- Holds one end of a drum motor, just beyond the end of a conveyor.
- Datum: drum axis; x away from the conveyor, z up.
- Drum: its fixed axle ends flat against this plate, with an M12 thread. Load: 41 N of weight and up to 10 N m of torque.
- Conveyor leg: flat face with M8 bolts at x −154, z −40 and −20.
- The conveyor's side frame lies in the same plane, 4 thick, above z −5 and as far as x −84.
- A guard over the drum is screwed on with M5 at x −2 and 22, z 62; its top is at z 85.
- The floor is 385 below. Dust and scuffs from sacks.
- 30 a year.

The side frame blocks the straight way from drum to leg. So the plate is shaped like a flag: a 76 mm wide body beyond the frame's end, and an arm that runs back under it to the leg. The arm is 46 high and its top edge lies at z −7, 2 mm below the frame.

Weight and torque bend the arm with 41 N × 154 mm + 10 N m = 16 N m. Through the bolt holes that is about 15 N/mm², so 4 mm S235 is ample. It also makes the plate flush with the frame.

Everything lies in one plane, so it is a single laser-cut blank with no folds, zinc coated against scuffing. The body rises to z 85, level with the guard's top. It ends at z −115, 270 mm above the floor, with no stay below. An open triangular stay down to z −218 would meet no neighbour and carry no load, and its tip would be in the way of feet and brooms, 167 mm above the floor.

The part in FreeCAD (millimetres):

```python
"""Drum plate, drawn flat: the drum's axis is the origin, and y is the brief's z. The drum's axle ends against the face z = 0."""

import FreeCAD as App
import Part
from FreeCAD import Vector

CLEAR = {3: 3.4, 4: 4.5, 5: 5.5, 6: 6.6, 8: 9, 10: 11, 12: 13.5, 16: 17.5, 20: 22}
EDGE_BREAK = 0.3  # ground on the cut edges that a hand meets; small pieces are tumbled instead


def grid(xs, ys):
    return [(x, y) for x in xs for y in ys]


def pair(half, middle=0):
    return [middle - half, middle + half]


CONVEYOR_T = 4
TALL_LEG_X = 3588
DRUM = (3742, 385)
DRUM_PLATE_BOLTS = [345, 365]
DRUM_GUARD_X = 5
DRUM_GUARD_Z = 85
DRUM_GUARD_SCREWS = grid(pair(12, 5), [62])


def holes(diameter, spots, thickness):
    """Cutters for round holes through a sheet."""
    return [Part.makeCylinder(diameter / 2, thickness + 2, Vector(x, y, -1)) for x, y in spots]


def area(x0, x1, y0, y1, thickness):
    """A rectangular sheet between limits."""
    return Part.makeBox(x1 - x0, y1 - y0, thickness, Vector(x0, y0, 0))


def break_edges(sheet, size):
    """A chamfer along a sheet's outline and slots, on both faces. Round holes stay square, for screws and clinch nuts."""
    sharp = [e for e in sheet.Edges if len(e.Vertexes) == 2 and e.BoundBox.ZLength < 0.01]
    return sheet.makeChamfer(size, sharp)


leg = TALL_LEG_X - DRUM[0]
plate = area(-38, 38, -115, DRUM_GUARD_Z, CONVEYOR_T)
plate = plate.fuse(area(leg - 25, 0, DRUM_PLATE_BOLTS[0] - DRUM[1] - 13, DRUM_PLATE_BOLTS[1] - DRUM[1] + 13, CONVEYOR_T))
plate = plate.removeSplitter()
plate = plate.makeFillet(4, [e for e in plate.Edges if e.BoundBox.ZLength > CONVEYOR_T / 2])

cutters = holes(CLEAR[12], [(0, 0)], CONVEYOR_T)
cutters += holes(CLEAR[8], [(leg, z - DRUM[1]) for z in DRUM_PLATE_BOLTS], CONVEYOR_T)
cutters += holes(CLEAR[5], [(DRUM_GUARD_X + x, z) for x, z in DRUM_GUARD_SCREWS], CONVEYOR_T)
plate = plate.cut(Part.makeCompound(cutters))
plate = break_edges(plate, EDGE_BREAK)

result = plate
Part.show(result)
```
